To focus the alignment microscope of our mask aligner, the operator turns a knob on its side, and the objective must slide 2 mm either way from its middle position. Design the shaft that turns one motion into the other. It may turn endlessly.

Distances are from the objective's axis, which the shaft meets at a right angle.

- Objective tube: brass, 19.46 mm diameter, with a groove round it 3.06 mm wide and its floor at 8.4 mm. It slides in a 19.5 mm bore.
- Body: aluminium, with an 8 mm hole from that bore out to 68 mm.
- Screwed-in bush: 5 mm bore, from 70 to 83.5 mm. It is fitted after the shaft and must keep it in.
- Knob: starts at 84 mm, 5 mm hole, 10 mm deep. An M3 set screw at 88 mm grips the shaft.

If the objective sticks, fingers may apply 0.1 N m, which is 50 N at 2 mm radius. Clean, dry room. We build 40 a year.

An eccentric pin does the job without a thread or a gear. Set 2 mm off the shaft's axis and running in the objective's groove, it moves the tube 2 mm each way in half a turn, and endless turning does no harm. Near the middle, 1° of knob moves the objective 2 × sin 1° = 0.035 mm.

The pin is 3 mm in diameter, with 0.06 mm of play in the groove. It reaches 3.5 mm from the shaft's axis, so it stays within the journal and passes through the 8 mm hole. Its tip stops 0.1 mm short of the groove's floor. At 50 N, acting about 0.95 mm from its root, it sees 50 × 0.95 / 2.65 = 18 MPa, which leaves room for the higher force near the ends of travel.

The shaft is stainless steel 303. Ground bar of 7.94 mm serves as the journal, 60 mm long, so only the knob end is turned and the pin milled. That end is 4.97 mm and enters the knob by 9 mm. The step between the two lies 0.05 mm behind the bush, which keeps the shaft in.

CAD program (CadQuery, mm):

```python
"""Focus shaft."""

import cadquery as cq

SCOPE_HALF = 76
ECCENTRIC = 2
FOCUS_PIN = 8.5, 9.95  # from the axis of the objective


def focus_shaft_blank(start):
    shoulder = SCOPE_HALF - 6.05
    return (
        cq.Workplane("XY", origin=(0, 0, start))
        .circle(7.94 / 2)
        .extrude(shoulder - start)
        .faces(">Z")
        .workplane(origin=(0, 0, shoulder))
        .circle(4.97 / 2)
        .extrude(93 - shoulder)
    )


pin = (
    cq.Workplane("XY", origin=(0, ECCENTRIC, FOCUS_PIN[0]))
    .circle(3 / 2)
    .extrude(FOCUS_PIN[1] - FOCUS_PIN[0])
)

result = focus_shaft_blank(FOCUS_PIN[1]).union(pin)
```
